- Joins one handle tube of a two-handed sheet-metal shrinker to its linkage, and carries the stop that ends closing.
- Datum: x along the tube's axis, y across it, z from mid-thickness.
- Jaw arm's tail: 10 mm thick, 9.5 mm end radius, on a 10 mm bolt at (0, 11) whose shoulder is 20 mm long.
- Eye of the other handle: 10 mm thick, 10 mm radius, on a 10 mm bolt at (5, −15) with a 25 mm shoulder. Parts of that handle pass 12.5 mm from this bolt's axis.
- Both must turn freely with the bolts tight.
- Tube: 22 mm outside, bored 16.5 mm for 44 mm, with a 0.8 mm chamfer at the bore's mouth, starting at x 85.
- Stop: a 5 × 20 mm dowel at x 69.5 must reach y −22.
- Loads: 15 kN between the bolts, rarely 22 kN; 250 N by hand at x 436; 1.7 kN on the dowel.
- Outdoors; 1,000 a year.

Both neighbours are 10 mm thick, so a single 10.5 mm slot, cut with a 100 mm disc, forks the head over the two of them. The cheeks are 19.6 mm over all at the tail and 24.6 mm at the knuckle. Each is a little under its bolt's shoulder even when coated, so a tight nut cannot pinch the fork. At the tail the cheeks are 4.55 mm each: 15,000 / (2 × 4.55 × 10) = 165 MPa. The knuckle has a 12 mm radius, which clears the other handle by 0.5 mm.

The tube goes on a 16.4 mm spigot, 42 mm long, for bonding. At its root the hand's 250 N × 351 mm gives 88 N·m, or 203 MPa. Beyond the root it is hollowed to 11 mm to save mass.

42CrMo4 at 30 HRC carries all this without further hardening. The head is laser-cut, milled, slotted, turned at the spigot and powder coated, with the spigot, both bolt holes and the dowel's hole masked: a coat there would keep out the tube, the bolts and the dowel. The dowel is pressed to the floor of a 10 mm deep hole, so its projection needs no setting.

CAD program (CadQuery, mm):

```python
"""Plain head."""

from math import asin, atan2, cos, hypot, radians, sin, tan
import cadquery as cq

BORE = 10
SLOT = 10.5  # room for a coated web between the cheeks
SKIM = 0.2  # faced off each side of the rolled plate, so that no side play depends on its thickness
HEAD_W = 24
TAIL_SHOULDER, PAD_PLATE = 20, 25  # the bolts' shoulders are longer than the coated forks are thick
HEAD_T, PAD_T = TAIL_SHOULDER - 2 * SKIM, PAD_PLATE - 2 * SKIM
COLLAR_X, TUBE_X, CONE = 72, 85, 35
SPIGOT_D, SPIGOT_L, SPIGOT_R = 16.4, 42, 0.8
HOLLOW_D, HOLLOW_L = 11, 35  # lightens the spigot
FORK_R, DISC_D = 11, 100  # the slot's floor is an arc
COLLAR = [(TUBE_X, -HEAD_W / 2, 0), (TUBE_X, HEAD_W / 2, 0)]
PLAIN_TAIL, KNUCKLE, KNUCKLE_R = (0, 11), (5, -15), 12
PLAIN = COLLAR + [(45, HEAD_W / 2 + 40, -40), (*PLAIN_TAIL, FORK_R), (-12, -1, -5), (-2, -8, 7),
                  (*KNUCKLE, KNUCKLE_R), (29, -HEAD_W / 2 - 12, -12)]
PLAIN_PAD = [(-15, 1), (-15, -30), (30, -30), (25, 1)]
PLAIN_DISC = (-28, -9)
STUD_X, STUD_OUT = 69.5, 10
STUD_L = 20
STUD_HOLE = 4.98
END_CHAMFER = 1
TUBE_D = 22


def outline(arcs):
    """The wire around arcs (x, y, radius) and their tangents, anticlockwise."""
    runs = []
    for (x0, y0, r0), (x1, y1, r1) in zip(arcs, arcs[1:] + arcs[:1]):
        way = atan2(y1 - y0, x1 - x0) + asin((r0 - r1) / hypot(x1 - x0, y1 - y0))
        out = cq.Vector(sin(way), -cos(way))
        runs.append((cq.Vector(x0, y0) + out * r0, cq.Vector(x1, y1) + out * r1))
    start = runs[0][0]
    rim = cq.Workplane("XY").moveTo(start.x, start.y)
    for (_, b), (c, _) in zip(runs, runs[1:] + runs[:1]):
        rim = rim.lineTo(b.x, b.y)
        if (c - b).Length > 1e-6:
            rim = rim.tangentArcPoint((c.x, c.y), relative=False)
    return rim.close()


def lathe(profile):
    """Corners (radius, z) revolved about z."""
    return cq.Workplane("XZ").polyline(profile).close().revolve(360, (0, 0, 0), (0, 1, 0))


def drilled(d, depth, angle=140):
    """A blind hole down -z, with the drill's point."""
    return lathe([(0, 0), (0, -depth - d / 2 / tan(radians(angle / 2))), (d / 2, -depth), (d / 2, 0)])


def handle_head(arcs, pad, disc, holes):
    """The head without the dowel's hole: raised pads, the fork's slot, the bolts' bores, the collar's cone and the spigot."""
    raised = (
        cq.Workplane("XY").polyline(pad).close().extrude(PAD_T / 2, both=True)
        .union(
            cq.Workplane("XY", origin=(COLLAR_X, 0, 0))
            .box(TUBE_X, 2 * HEAD_W, PAD_T, centered=(False, True, True))
        )
    )
    slot = cq.Workplane("XY").moveTo(*disc).circle(DISC_D / 2).extrude(SLOT / 2, both=True)
    bores = cq.Workplane("XY").pushPoints(holes).circle(BORE / 2).extrude(PAD_T, both=True)
    cone = (
        lathe([(TUBE_D / 2, 0), (TUBE_D / 2 + 10 * tan(radians(CONE)), -10), (TUBE_D, 0)])
        .rotate((0, 0, 0), (0, 1, 0), 90)
        .translate((TUBE_X, 0, 0))
    )
    spigot = cq.Workplane("YZ", origin=(TUBE_X, 0, 0)).circle(SPIGOT_D / 2).extrude(SPIGOT_L)
    hollow = (
        drilled(HOLLOW_D, HOLLOW_L)
        .rotate((0, 0, 0), (0, 1, 0), 90)
        .translate((TUBE_X + SPIGOT_L, 0, 0))
    )
    root = cq.selectors.BoxSelector(
        (TUBE_X - 0.1, -TUBE_D / 2 + 1, -TUBE_D / 2 + 1),
        (TUBE_X + 0.1, TUBE_D / 2 - 1, TUBE_D / 2 - 1),
        boundingbox=True,
    )
    return (
        outline(arcs).extrude(PAD_T / 2, both=True)
        .intersect(raised)
        .union(outline(arcs).extrude(HEAD_T / 2, both=True))
        .cut(slot)
        .cut(bores)
        .cut(cone)
        .union(spigot)
        .edges(root).fillet(SPIGOT_R)
        .faces(">X").edges().chamfer(END_CHAMFER)
        .cut(hollow)
    )


stud_hole = (
    drilled(STUD_HOLE, STUD_L - STUD_OUT, 118)
    .rotate((0, 0, 0), (1, 0, 0), 90)
    .translate((STUD_X, -HEAD_W / 2, 0))
)

result = handle_head(PLAIN, PLAIN_PAD, PLAIN_DISC, [PLAIN_TAIL, KNUCKLE]).cut(stud_hole)
```
